Small rollers press a conveyor belt's margins down where it bends upward, and each needs a standing axle that sticks out from one frame plate. From the plate's face, the roller's two 688 bearings (bore 8, inner ring 10.6 mm outside, width 5) lie at 7 to 12 and at 51 to 56 mm. The plate is 14.5 mm thick and tapped M8 right through. A seal moves at 64 mm, so nothing may reach that far, and near the plate the axle must stay within the roller's 22 mm diameter. The roller carries 65 N at its middle, or 130 N with the belt set twice too tight. Each conveyor has four of them, 600 a year, and the roller must come off for new bearings.

Only one end can be held, so the root decides. If the shoulder gave no support, the axle would be held only where the thread begins, 2.65 mm inside the plate. At 130 N and a lever of 34.15 mm it then carries 4,440 N·mm. In the 6.2 mm thread relief that makes 190 MPa; drawn free-cutting steel takes about twice that.

It is turned from 14 mm hexagon bar and zinc-plated. The hexagon is left standing for 5 mm next to the plate, where it is both the shoulder and the grip for a spanner, and its corners stay inside the roller's diameter. A 10 mm collar follows up to 7 mm; being smaller than the 10.6 mm inner ring, it touches nothing that turns.

The journal is 7.99 mm, so the bearings slide on by hand. A groove 5 mm in diameter at 56.2 takes a standard clip and leaves 0.2 mm of play. The tip ends at 58.7, short of the seal, and has a centre hole so that the slender journal can be turned on a tailstock. With its relief the thread is 12 mm long and stays inside the plate.

The part in build123d (millimetres):

```python
"""Stub axle. Turned from hexagon bar; z = 0 is the shoulder on the frame plate's face."""

from math import radians, tan
from build123d import *

PLATE_IN = 260
B688 = (8, 16, 5, 10.6)
TIGHT = 0.01
HOLD_W = 49
HOLD_Y = 204
STUB_AF, STUB_THREAD, STUB_TIP, STUB_PLAY, CENTRE_DEPTH = 14, 12, 2.5, 0.2, 2
STUB_RELIEF, STUB_COLLAR, CIRCLIP_GROOVE = (6.2, 2.65), (10, 2), (5, 0.75)  # diameter and width
STUB_REACH, STUB_GROOVE = PLATE_IN - HOLD_Y - HOLD_W, PLATE_IN - HOLD_Y + STUB_PLAY


def turned(profile, mode=Mode.ADD):
    """A body of revolution about z, from radii and heights."""
    with BuildSketch(Plane.XZ) as half:
        Polygon(*profile, align=None)
    revolve(half.sketch, Axis.Z, mode=mode)


def hexagon(af, z, height, mode=Mode.ADD):
    with BuildSketch(Plane.XY.offset(z)) as outline:
        RegularPolygon(af / 2, 6, major_radius=False)
    extrude(outline.sketch, height, mode=mode)


r = (B688[0] - TIGHT) / 2  # shaft seat 688, g6
collar, tip = STUB_COLLAR[0] / 2, STUB_GROOVE + STUB_TIP
with BuildPart() as stub:
    turned([(0, -STUB_THREAD), (3.2, -STUB_THREAD), (4, 0.8 - STUB_THREAD), (4, 0), (collar, 0), (collar, STUB_REACH),
            (r, STUB_REACH), (r, tip - 0.5), (r - 0.5, tip), (CENTRE_DEPTH * tan(radians(30)), tip), (0, tip - CENTRE_DEPTH)])
    for (d, width), z in ((STUB_RELIEF, -STUB_RELIEF[1]), (CIRCLIP_GROOVE, STUB_GROOVE)):
        turned([(d / 2, z), (collar, z), (collar, z + width), (d / 2, z + width)], Mode.SUBTRACT)
    hexagon(STUB_AF, 0, STUB_REACH - STUB_COLLAR[1])

result = stub.part
```
